A contrasting cap covers the body side of each shoulder on a toy robot, and one piece has to fit both arms, 400,000 a year. From the shoulder's axis and the arm's middle plane, the arm is about 20 mm deep towards the body and 46 mm from front to back, alike before and behind, and its top is 22.8 mm above the axis; a round drum on the axis, 41 mm across at its end and slightly wider at its root, carries the arm to 22.4 mm from the plane. The torso's flat flange stands at 22.6 mm, the arm turns against it through 165° by hand and about 31° more as the legs swing, an outer cap meets this one at the middle plane, and there are no peg holes in the arm on this side, only the shoulder's bore in the drum and two screw wells below it, which must stay open.

With no holes to peg into, the drum has to locate the cap. A sleeve 1.3 mm thick slides over it from the body side and wraps more than half of its round, so the cap cannot shift up, down or sideways. Cement in a 0.04 mm gap holds it.

The sleeve ends 22.3 mm from the middle plane. That is 0.3 mm short of the torso's flange, so the cap never rubs as the arm turns.

From the sleeve the cap spreads over the top of the arm as a 1.3 mm skin and runs down at front and back to about 27 mm below the axis. Its lower edge has a rim raised by 0.8 mm, about 3.3 mm wide at the middle plane. The rim narrows to nothing some 10 mm from that plane, and the edge runs on plain to the sleeve.

Front and back are alike, so the same piece, turned round, fits the other arm and saves a tool. It is ABS, moulded and drawn along the shoulder's axis, which suits the sleeve.

CAD program (CadQuery, mm):

```python
"""Inner shoulder cap."""

import math
import cadquery as cq

SLOPE = math.tan(math.radians(1))  # draft
TRIM = 1.3
CEMENT = 0.04
UPPER_ARM = ((-58, -14, 14, 12.5, 15, 2.3, 2.3), (-39, -16.5, 16.5, 14, 18, 2.5, 2.3), (-24, -20, 20, 17.5, 20.5, 3, 2.3), (-12, -22.5, 22.5, 19.2, 21.5, 3.6, 2.2),
             (0, -23, 23, 19.8, 21, 4, 2.2), (13, -19.5, 19.5, 19.2, 16.5, 4, 2.2), (19.5, -13, 13, 18, 11, 3.4, 2.2), (22.8, -6, 6, 16, 6, 2.6, 2.2))
DRUM_D = 41
DRUM_X = -22.4
CAP_SIDE, CAP_FRONT, CAP_RIM = ((0, 7, 4), (11, -11, 20), (19, -27.2, 5), (34, -27.2), (34, 40), (0, 40)), ((0, -27), (7, -26.5, 14), (30, -1), (30, 40), (0, 40)), 3.5


def evened(rows, count):
    """Rows at even steps, on a smooth curve through the given ones."""
    steps = [math.hypot(b[0] - a[0], max(abs(v - u) for u, v in zip(a[1:5], b[1:5]))) for a, b in zip(rows, rows[1:])]
    rates = [[(v - u) / h for u, v in zip(a, b)] for a, b, h in zip(rows, rows[1:], steps)]
    slopes = [rates[0], *([2 * p * q / (p + q) if p * q > 0 else 0 for p, q in zip(a, b)] for a, b in zip(rates, rates[1:])), rates[-1]]
    out = []
    for i in range(count):
        s, k = i * sum(steps) / (count - 1), 0
        while k < len(steps) - 1 and s > steps[k]:
            s, k = s - steps[k], k + 1
        t, h = s / steps[k], steps[k]
        out.append([(1 + 2 * t) * (1 - t) ** 2 * a + t * (1 - t) ** 2 * h * p + t * t * (3 - 2 * t) * b + t * t * (t - 1) * h * q
                    for a, b, p, q in zip(rows[k], rows[k + 1], slopes[k], slopes[k + 1])])
    return out


def arch(row, side, draft):
    """Thirteen points of half a section, each with its outward normal. It leans in from the parting plane by the draft."""
    _, a0, a1, low, high, n0, n1 = row
    middle, half = (a0 + a1) / 2, (a1 - a0) / 2
    rise, n = (high, n1) if side > 0 else (low, n0)
    lean, fine = min(draft * rise, 0.5 * half), []
    for k in range(201):
        t = k * math.pi / 200
        r = math.sin(t) ** (2 / n) if 0 < k < 200 else 0
        fine.append(complex(middle + (half - lean * r) * math.copysign(abs(math.cos(t)) ** (2 / n), math.cos(t)), rise * r))
    run = [0]
    for a, b in zip(fine, fine[1:]):
        run.append(run[-1] + abs(b - a))
    points = [fine[0]]
    for k in range(1, 12):
        s = run[-1] * k / 12
        i = sum(r <= s for r in run) - 1
        points.append(fine[i] + (fine[i + 1] - fine[i]) * (s - run[i]) / (run[i + 1] - run[i]))
    points.append(fine[-1])
    normals = [1, *(-1j * (b - a) / abs(b - a) for a, b in zip(points, points[2:])), -1]
    return points, normals, lean / rise


def skin(wall, inner=False, count=17):
    """A smooth solid through the rows of the upper arm, or its inner half; its flat ends have draft.
    wall: the solid that lies so much further in (out, if negative)."""
    rows = evened(UPPER_ARM, count)
    near = [(max(i - 1, 0), min(i + 1, count - 1)) for i in range(count)]
    steep = [min(math.hypot(1, max(abs(rows[b][k] - rows[a][k]) for k in (1, 2)) / (rows[b][0] - rows[a][0])), 3) for a, b in near]
    sections = [[] for _ in rows]
    for s in (1, -1):
        arches = [arch(row, s, 1.5 * SLOPE * k) for row, k in zip(rows, steep)]
        for i, ((points, normals, lean), (a, b)) in enumerate(zip(arches, near)):
            shift, tilt = wall - 2 * wall * i / (count - 1), SLOPE * (1 - 2 * i / (count - 1))
            rates = [((q - p) / n).real / (rows[b][0] - rows[a][0]) for p, q, n in zip(arches[a][0], arches[b][0], normals)]
            points = [p - n * (wall * math.hypot(1, m) - m * shift) for p, n, m in zip(points, normals, rates)]
            step = sum(abs(q - p) for p, q in zip(points, points[1:])) / 12
            ways = [cq.Vector(way * s, -lean, way * tilt).normalized() * step for way in (1, -1)]
            places = [cq.Vector(s * p.imag, p.real, rows[i][0] + shift + tilt * p.imag) for p in points]
            sections[i].append(cq.Edge.makeSpline(places, ways, parameters=list(range(13)), scale=False))
    loft = cq.Solid.makeLoft([cq.Wire.assembleEdges(edges) for edges in sections])
    flanks = sorted(loft.Faces(), key=lambda face: face.Center().x)
    faces = []
    for flank in flanks[:1] if inner else (flanks[0], flanks[-1]):
        *seams, one, other = sorted(flank.Edges(), key=lambda edge: abs(edge.positionAt(0.5).x))
        chords = [cq.Edge.makeLine(edge.endPoint(), edge.startPoint()) for edge in (one, other)]
        outlines = [[one, chords[0]], [other, chords[1]]]
        if inner:
            outlines.append([seams[0], chords[0], seams[1], chords[1]])
        faces += [flank, *(cq.Face.makeFromWires(cq.Wire.assembleEdges(edges)) for edges in outlines)]
    return cq.Solid.makeSolid(cq.Shell.makeShell(faces)).fix()


def profile(plane, points):
    """A closed outline on a plane. A point (u, v, radius) is a rounded corner."""
    corners = [plane.toWorldCoords((p[0], p[1])) for p in points]
    face = cq.Face.makeFromWires(cq.Wire.makePolygon(corners, close=True))
    for p, corner in zip(points, corners):
        if len(p) > 2:
            vertex = min(face.Vertices(), key=lambda v: (v.Center() - corner).Length)
            face = face.fillet2D(p[2], [vertex])
    return face


def prism(plane, points, way):
    """An outline drawn out along way, which may lean, for draft on one side."""
    return cq.Solid.extrudeLinear(profile(plane, points), cq.Vector(*way))


def offset_points(points, by):
    """The outline that lies so much further out."""
    flat = [complex(*p[:2]) for p in points]
    sense = math.copysign(1, sum((a.conjugate() * b).imag for a, b in zip(flat, flat[1:] + flat[:1])))
    out = []
    for a, b, c, point in zip(flat[-1:] + flat, flat, flat[1:] + flat[:1], points):
        n, m = (-1j * sense * (q - p) / abs(q - p) for p, q in ((a, b), (b, c)))
        corner = b + by * (n + m) / (1 + (n / m).real)
        out.append((corner.real, corner.imag, *(max(r + by * math.copysign(1, sense * (m / n).imag), 0.2) for r in point[2:])))
    return out


def both_ways(points):
    """A whole outline from its half on the plus side."""
    return [*points, *((-p[0], *p[1:]) for p in points[::-1] if p[0])]


def drum(wall=0):
    """Carries the inner half out to the flange of the torso."""
    start, radius = DRUM_X + wall, DRUM_D / 2 - wall
    length = -5 - start
    return cq.Solid.makeCone(radius, radius + SLOPE * length, length, cq.Vector(start, 0, 0), cq.Vector(1, 0, 0))


def cap_blank():
    """A dome with a raised rim. It has a sleeve round the drum."""
    outline = both_ways(CAP_SIDE)
    cover = (
        cq.Workplane(obj=prism(cq.Plane.YZ(), outline, (-30, 0, 30 * 2 * SLOPE)))
        .intersect(cq.Workplane(obj=prism(cq.Plane.XZ(origin=(0, -30, 0)), both_ways(CAP_FRONT), (0, 60, 0))))
        .intersect(cq.Workplane(obj=cq.Solid.makeCylinder(50, 0.9 - DRUM_X, cq.Vector(DRUM_X + 0.1, 0, 0), cq.Vector(1, 0, 0))))
    )
    rim = cq.Workplane(obj=skin(-TRIM - 0.8, inner=True)).cut(
        cq.Workplane(obj=prism(cq.Plane.YZ(), offset_points(outline, -CAP_RIM), (-30, 0, -30 * 2 * SLOPE)))
    )
    return (
        cq.Workplane(obj=skin(-TRIM, inner=True))
        .union(cq.Workplane(obj=drum(-TRIM)))
        .union(rim)
        .intersect(cover)
    )


def cap_seat():
    return cq.Workplane(obj=skin(-CEMENT)).union(cq.Workplane(obj=drum(-CEMENT)))


result = cap_blank().cut(cap_seat())
```
